- Gives the back of a gantry's beam a true, threaded face for the plate that holds it.
- Beam: steel tube 200 mm high and 150 deep, wall 3 mm, corner radius 6 mm. Welding is allowed, and the beam can be ground afterwards.
- The plate is 8 mm thick. Its upper row of M6 × 16 screws lies 68 mm above the beam's middle, at 0, 135, 270, 490 and 535 mm from the first screw.
- This row takes about 500 N m of the moment that swings the beam in plan.
- The finished face must be parallel to the guides on the beam's front.
- Quantity: 40 a year.

A sawn tube is neither flat nor thick enough: a 3 mm wall holds only three turns of M6, and a plate pulled against it would set the beam askew. A welded strip cures both.

It is S235 flat bar, 35 × 6, sawn to 575 so that it runs 20 mm past the end screws. At 68 above the middle its edge reaches 85.5, and the tube's flat ends at 94, which leaves room for the weld. After welding it is ground to 5.5, parallel to the guides' seats, and only then tapped.

The moment pulls the end screws with about 500 / 0.535 = 935 N, light for M6 in 5.5 mm of steel. The screws reach 8 mm past the plate, so their tips run on into wider holes in the tube. The face stays unpainted.

CAD program (FreeCAD, mm):

```python
"""Upper beam pad.

The first screw is at x = -405; y = 0 lies on the guides' seats at the beam's front, z = 0 in the beam's middle.
"""

import FreeCAD as App
import Part
from FreeCAD import Vector

FRONT = Vector(0, -1, 0)
BEAM_TUBE = 150
STRIP_W = 35
STRIP_GROUND = 5.5
STRIP_Z = 68
BEAM_BACK = STRIP_GROUND + BEAM_TUBE
BEAM_D = BEAM_TUBE + 2 * STRIP_GROUND
BEAM_PLATE_X = (-425, 150)
BEAM_BOLTS = [-405, -270, -135, 85, 130]


def beam_pad(z):
    """Ground parallel to the guides' seats; it lies on the beam plate."""
    piece = Part.makeBox(
        BEAM_PLATE_X[1] - BEAM_PLATE_X[0],
        BEAM_D - BEAM_BACK,
        STRIP_W,
        Vector(BEAM_PLATE_X[0], BEAM_BACK, z - STRIP_W / 2),
    )
    holes = [Part.makeCylinder(6 / 2, STRIP_GROUND, Vector(x, BEAM_D, z), FRONT) for x in BEAM_BOLTS]
    return piece.cut(holes)


result = beam_pad(STRIP_Z)
Part.show(result)
```
